- Closes the top of a quadcopter's body and ties four hinge brackets together.
- Datum: body centre, Y in the direction of flight.
- Each bracket lies on a diagonal and offers four M3 threads, 69 and 89.5 mm from the centre and 11.5 mm to either side of the diagonal. Its top face ends 93 mm out. Between its cheeks, 18 mm apart, a lock spring should stay visible.
- A 1.5 mm hex key must reach screws 37 mm below, at (±51, ±9) and (±70, ±9).
- Two 25 mm straps, running side to side, hold a box up to 70 mm wide on top. Cable ties need anchor points.
- The pilot must see which way is forward.
- Load: 123 N in the plate's plane at each bracket.
- Outdoor use; every gram counts.
- 500 a year.

The load lies in the plane of the plate, so a thin, stiff sheet does the job: 1.5 mm carbon-epoxy twill, routed in one setting. Four screws share 123 N, which presses about 31 / (3 x 1.5) = 7 MPa on each hole.

The outer bracket holes reach 73 mm from the centre line. A 150 mm square leaves 2 mm of edge there. Its corners are cut by 18.5 mm, so they end flush with the brackets at 93 mm.

A 17 mm hole over each bracket fits between the cheeks and shows the spring without uncovering the screw lands. Eight 2.2 mm holes pass the hex key to the screws below. Four 25 x 3 mm slots, 82 mm apart, take the straps, closely because their ends are round, and short slots take cable ties. An arrow cut through near one edge shows the way of flight and cannot wear off. Narrow slots also run near the edges.

The model, in CadQuery:

```python
"""Top plate."""

import cadquery as cq

M3_CLEAR = 3.2
SHEET = 1.5
PLATE, PLATE_CORNER, PLATE_ROUND = 150, 18.5, 2
CORNER_HOLE, CORNER_HOLE_AT = 17, 56
STRAP_SLOT, STRAP_SLOT_AT = (25, 3), (41, 24.5)
TIE_SLOT, TIE_SLOT_AT = (5.5, 3.2), (31.5, 31.5)
EDGE_SLOT, EDGE_SLOT_AT = (7, 1.6), (36, 72.5)
ARROW_TAIL, ARROW_NECK, ARROW_TIP, ARROW_SHAFT, ARROW_HEAD, ARROW_ROUND = 52.5, 58, 64, 3.2, 9.5, 0.8  # points the way of flight
PILOT_HOLE = 2.2
PIVOT_RADIUS = 110
CHEEK, CHEEK_GAP = 5, 18
BRACKET_SCREW_X, BRACKET_SCREW_Y = (-41, -20.5), (CHEEK_GAP + CHEEK) / 2
LEG_SCREW_X, LEG_SCREW_Y = (51, 70), 9  # a key reaches these screws through the small holes of the top plate
SIDES = (-1, 1)


def four(x, y):
    """A point and its mirror images about both axes."""
    return [(i * x, j * y) for i in SIDES for j in SIDES]


BRACKET_SCREWS = [(PIVOT_RADIUS + x, s * BRACKET_SCREW_Y) for x in BRACKET_SCREW_X for s in SIDES]
LEG_SCREWS = [p for x in LEG_SCREW_X for p in four(x, LEG_SCREW_Y)]


def centre_plate():
    """Outline, and all openings but the arrow, the tie slots and the key holes."""
    plate = (
        cq.Workplane("XY")
        .rect(PLATE, PLATE)
        .extrude(SHEET)
        .edges("|Z")
        .chamfer(PLATE_CORNER)
        .edges("|Z")
        .fillet(PLATE_ROUND)
    )
    plate = plate.cut(
        cq.Workplane("XY")
        .pushPoints(four(CORNER_HOLE_AT, CORNER_HOLE_AT))
        .circle(CORNER_HOLE / 2)
        .extrude(SHEET)
    )
    for angle in (45, 135, 225, 315):
        plate = plate.cut(
            cq.Workplane("XY")
            .transformed(rotate=(0, 0, angle))
            .pushPoints(BRACKET_SCREWS)
            .circle(M3_CLEAR / 2)
            .extrude(SHEET)
        )
    for size, at, angle in (
        (STRAP_SLOT, STRAP_SLOT_AT, 90),
        (EDGE_SLOT, EDGE_SLOT_AT, 0),
        (EDGE_SLOT, EDGE_SLOT_AT[::-1], 90),
    ):
        plate = plate.cut(
            cq.Workplane("XY").pushPoints(four(*at)).slot2D(*size, angle).extrude(SHEET)
        )
    return plate


arrow = (
    cq.Workplane("XY")
    .polyline([
        (-ARROW_SHAFT / 2, ARROW_TAIL),
        (ARROW_SHAFT / 2, ARROW_TAIL),
        (ARROW_SHAFT / 2, ARROW_NECK),
        (ARROW_HEAD / 2, ARROW_NECK),
        (0, ARROW_TIP),
        (-ARROW_HEAD / 2, ARROW_NECK),
        (-ARROW_SHAFT / 2, ARROW_NECK),
    ])
    .close()
    .extrude(SHEET)
    .edges("|Z")
    .fillet(ARROW_ROUND)
)
tie_slots = cq.Workplane("XY").pushPoints(four(*TIE_SLOT_AT)).slot2D(*TIE_SLOT).extrude(SHEET)
key_holes = cq.Workplane("XY").pushPoints(LEG_SCREWS).circle(PILOT_HOLE / 2).extrude(SHEET)

result = centre_plate().cut(arrow).cut(tie_slots).cut(key_holes)
```
